Inside a welding robot's elbow, a hollow shaft must carry the cables' plastic liner through a reducer, turning with the reducer's output while the fast input, with a 47 mm bore, spins round it at up to 2,100 rpm from 11 to 61 mm behind the output's front face. It is held in the output's 46 mm bore, which is 10 mm deep from that face, and centres the inner ring of a 45 × 58 × 7 mm ball bearing lying 66 to 73 mm behind it; ahead of the face there is a recess 70 mm wide and 3 mm deep. The liner is up to 39.9 mm outside, goes in from the front until its collar seats on the shaft, and has a 40.8 mm snap ridge starting 15.7 mm behind the collar; loads are light, and 400 are made a year.

Little room is left between a 39.9 mm liner and a 47 mm spinning bore. A 45 mm outside gives 1 mm of air all round, and a 41 mm bore leaves a 2 mm wall. A wall that thin has to stay round over 80 mm, so I turn it from 42CrMo4 tube and grind both seats.

At the front the shaft grows to 46.06 mm, a press fit in the output. A 52 mm flange, 2.5 mm thick, stops it against the face and stays inside the recess. At the rear the 45 mm surface is the bearing's seat, and the shaft ends 4 mm beyond the bearing.

The front 15.5 mm of the bore is narrower, 40 mm. The liner's ridge is squeezed through it and springs out behind the step. A chamfer at the mouth starts the ridge without shaving it.

The part in build123d (millimetres):

```python
"""Roll shaft. z runs forward along its axis; the output's front face lies at z = 95."""

import math
from typing import NamedTuple
from build123d import *

LEAD = 0.5
TIGHT = 0.06
K5 = 0.006
ROLL_X = 92
GEAR_PLATE = (19, 29)
CABLE_BORE = 40
THIN = (45, 58, 7)  # bearing 6809


def tangents(circles, inset=0):
    """The straight runs between circles (u, v, r) that are passed anticlockwise; a negative r is a hollow."""
    runs = []
    for (u0, v0, r0), (u1, v1, r1) in zip(circles, circles[1:] + circles[:1]):
        angle = math.atan2(v1 - v0, u1 - u0) - math.acos((r0 - r1) / math.hypot(u1 - u0, v1 - v0))
        normal = Vector(math.cos(angle), math.sin(angle))
        runs.append((Vector(u0, v0) + normal * (r0 - inset), Vector(u1, v1) + normal * (r1 - inset)))
    return runs


def outline(circles, inset=0):
    runs, edges = tangents(circles, inset), []
    for (start, end), (following, _) in zip(runs, runs[1:] + runs[:1]):
        edges.append(Edge.make_line(start, end))
        if (following - end).length > 1e-6:
            edges.append(Edge.make_tangent_arc(end, end - start, following))
    return Face(Wire(edges))


def corners(points):
    """The circles that round the corners (u, v, r) of an anticlockwise polygon."""
    circles = []
    for k, (u, v, *r) in enumerate(points):
        here, r = Vector(u, v), r[0] if r else 0
        come = (here - Vector(*points[k - 1][:2])).normalized()
        go = (Vector(*points[(k + 1) % len(points)][:2]) - here).normalized()
        turn = come.cross(go).Z
        centre = here + (go - come) * (r / abs(turn)) if r else here
        circles.append((centre.X, centre.Y, math.copysign(r, turn)))
    return circles


def turned(profile, place=Location()):
    """A half section (r, z) or (r, z, corner radius), anticlockwise, revolved about z."""
    with BuildPart() as body:
        revolve(Plane.XZ * outline(corners(profile)), Axis.Z)
    return place * body.part


def tube(d, z0, z1, bore=0, place=Location()):
    return turned([(bore / 2, z0), (d / 2, z0), (d / 2, z1), (bore / 2, z1)], place)


def stepped(start, steps, lead=LEAD, inside=False):
    """The line (r, z) along steps (diameter, end) of a shaft or a bore, with a lead-in on each edge that stands out."""
    sign, line, z = -1 if inside else 1, [], start
    for k, (d, end, *own) in enumerate(steps):
        r, edge = d / 2, own[0] if own else lead
        first, last = (min(edge, sign * (d - steps[n][0]) / 2) if 0 <= n < len(steps) else edge for n in (k - 1, k + 1))
        line += [(r - sign * first, z), (r, z + edge)] if first > 0 else [(r, z)]
        line += [(r, end - edge), (r - sign * last, end)] if last > 0 else [(r, end)]
        z = end
    return line[:1] + [here for before, here in zip(line, line[1:]) if math.dist(before, here) > 1e-6]


class Turning(NamedTuple):
    """A turned piece: its outside and its bore as lines (r, z), and its grooves (root diameter, from, to)."""
    outside: list
    inside: list = []
    grooves: list = []


def revolved(shape):
    """Adds a turned piece to the part that is being built."""
    add(turned(shape.outside + (shape.inside[::-1] or [(0, shape.outside[-1][1]), (0, shape.outside[0][1])])))
    for root, z0, z1 in shape.grooves:
        add(tube(root + 20, z0, z1, root), mode=Mode.SUBTRACT)


ROLL_SEAT_D = 46
ROLL_SEAT_X = 85
LINER_CATCH = 82


def roll_shaft_blank(grind=0):
    return Turning(stepped(GEAR_PLATE[0] - 1, [(THIN[0] + K5 + 2 * grind, ROLL_SEAT_X), (ROLL_SEAT_D + TIGHT + 2 * grind, ROLL_X + 3, 0.3), (52, ROLL_X + 5.5)]),
                   stepped(GEAR_PLATE[0] - 1, [(CABLE_BORE + 1, LINER_CATCH), (CABLE_BORE, ROLL_X + 4.5, 0)], inside=True) + [(CABLE_BORE / 2 + 1, ROLL_X + 5.5)])


with BuildPart() as shaft:
    revolved(roll_shaft_blank())

result = shaft.part
```
